The rear wall of a chiller's casing holds up one side of the roof and a 19 kg fan on it, and gives the two removable side sheets something to screw to. Datum is the underside of the chiller's floor: the roof is welded on at 1506 mm, and three M5 screws at 45 mm, on the middle and 300 mm to each side, go into the floor's turned-up rear edge. Over its side edges, which are turned up too, the floor is 1030 mm wide. The side sheets lie against planes 1036 mm apart; each has M5 screws 22 mm in from the wall's outer face, at 260, 755 and 1410 mm, and no hand reaches behind them. A cabinet stands 10 mm away outside. The unit works outdoors, and 40 are built a year.

Side sheets that screw on from outside need a flange with captive threads. I fold both upright edges of the wall inward by 38 mm. These flanges also stiffen 1.5 m of thin sheet, so 2 mm DC01 is enough under the roof and fan.

Over the folds the wall measures 1036 mm, so the side sheets lie flat on it. Inside the flanges 1032 mm remain, 1 mm more at each side than the floor.

Each flange has three 6.4 mm holes for self-clinching M5 nuts, 22 mm from the outer face. That puts them clear of the bend and 16 mm from the free edge, so the sheet doesn't bulge when they are pressed in. Three plain 5.5 mm holes at the foot take the floor's screws.

The outer face is flat, which suits the 10 mm gap to the cabinet. The blank is laser-cut, folded twice, welded to the roof and powder-coated.

The model, in CadQuery:

```python
"""Chiller end."""

import cadquery as cq

CHILL_W = 1040
CHILL_D = 840
CHILL_H = 1510
CHILL_T = 2
CHILL_R = 2
CHILL_LIP = 38
CHILL_ROOF_T = 4
PAN_SCREWS, PAN_SCREW_Z = (-300, 0, 300), 45
CHILL_PANEL_SCREWS = [(y, z) for y in (-398, 398) for z in (260, 755, 1410)]
CLEAR = {3: 3.4, 4: 4.5, 5: 5.5, 6: 6.6, 8: 9, 10: 11, 12: 13.5, 16: 17.5, 20: 22}
CLINCH = {4: (5.4, 7.9, 2), 5: (6.4, 8.7, 2), 6: (8.7, 11, 4)}  # a self-clinching nut's shank, body and height

CHILL_WALL_H, CHILL_RIGHT = CHILL_H - CHILL_ROOF_T, CHILL_W / 2 - CHILL_T


def make_chiller_end():
    y, lip = CHILL_D / 2, CHILL_D / 2 - CHILL_LIP
    inside = (
        cq.Workplane("XY", origin=(0, lip, 0))
        .box(2 * (CHILL_RIGHT - CHILL_T), CHILL_LIP - CHILL_T, CHILL_WALL_H, centered=(True, False, False))
        .edges("|Z and >Y")
        .fillet(CHILL_R)
    )
    return (
        cq.Workplane("XY", origin=(0, lip, 0))
        .box(2 * CHILL_RIGHT, CHILL_LIP, CHILL_WALL_H, centered=(True, False, False))
        .edges("|Z and >Y")
        .fillet(CHILL_R + CHILL_T)
        .cut(inside)
        .copyWorkplane(cq.Workplane("XZ", origin=(0, y, 0)))
        .pushPoints([(u, PAN_SCREW_Z) for u in PAN_SCREWS])
        .circle(CLEAR[5] / 2)
        .cutBlind(CHILL_T)
        .copyWorkplane(cq.Workplane("YZ", origin=(CHILL_RIGHT, 0, 0)))
        .pushPoints([spot for spot in CHILL_PANEL_SCREWS if spot[0] > 0])
        .circle(CLINCH[5][0] / 2)
        .cutBlind(-CHILL_W)
    )


result = make_chiller_end()
```
